A 2.4 GHz stick antenna lies under one arm of a delivery drone. It is fixed at the motor end only, and its free end must not shake. Please design the support for that end.

Take the arm's axis as datum. The arm is a round carbon tube, 25 mm outside. The antenna is a 9 mm rod, parallel to it and 36 mm below. It reaches 140 mm inward from the motor's axis; support it about 110 mm from there. Both can be reached from their free ends before the arm goes into the body.

The antenna weighs 16 g, so vibration is the only real load: at up to 75 Hz from the rotor's turning, and up to 225 Hz from its three blades as they pass the arm. Add nothing conductive near the rod. Expect rain, sun and −20 to 50 °C. We need 400 a year.

The clip has to tie a 9 mm rod to a 25 mm tube, 36 mm apart, without metal. At 400 a year a mould for so small a piece isn't worth its price, so it is sintered in PA12, which is tough and doesn't conduct.

Both parts are open at one end during assembly, so I use two closed rings that slide on together. They need no screw and no snap that could creep open. The bores are 25.3 and 9.3 mm. That leaves 0.15 mm all round, enough for printing scatter and for a film of adhesive on the arm. Left dry, the rod would keep that play, and its end could shake by 0.3 mm from side to side, which the brief forbids. So I fill the gap at assembly: smear the rod with neutral-cure silicone where the ring will sit, slide the clip on, and leave a bead at both ends of the ring. It doesn't conduct, and it stays soft in the cold. At a modulus of about 1 MPa, a film 9 mm wide, 10 mm long and 0.15 mm thick gives 1 × 90 / 0.15 = 600 N/mm, so ten times the antenna's weight, 1.6 N, moves the rod by only 0.003 mm. The silicone sets from the ring's ends inward; give it a week before the first flight. Rattle in flight is still to be tested.

The ring walls are 1.85 mm. A straight web, 6 mm wide, joins them. The whole clip is one flat profile, 10 mm long. The rod lies parallel to the arm because the clip holds it at the same 36 mm as its motor end does; until the silicone sets, the ring's length alone, with 0.3 mm of play over 10 mm, would let it tilt by 1.7°.

The model, in build123d:

```python
"""Antenna clip. Carries the stick antenna's free end under the arm; the arm's axis is z."""

from build123d import *

TUBE_D = 25
STICK_DROP = 36
STICK_D = 9

with BuildPart() as clip:
    with BuildSketch():
        Circle(TUBE_D / 2 + 2)
        Rectangle(6, STICK_DROP, align=(Align.CENTER, Align.MAX))
        with Locations((0, -STICK_DROP)):
            Circle(STICK_D / 2 + 2)
            Circle(STICK_D / 2 + 0.15, mode=Mode.SUBTRACT)  # silicone fills the gap round the rod
        Circle(TUBE_D / 2 + 0.15, mode=Mode.SUBTRACT)
    extrude(amount=10)

result = clip.part
```
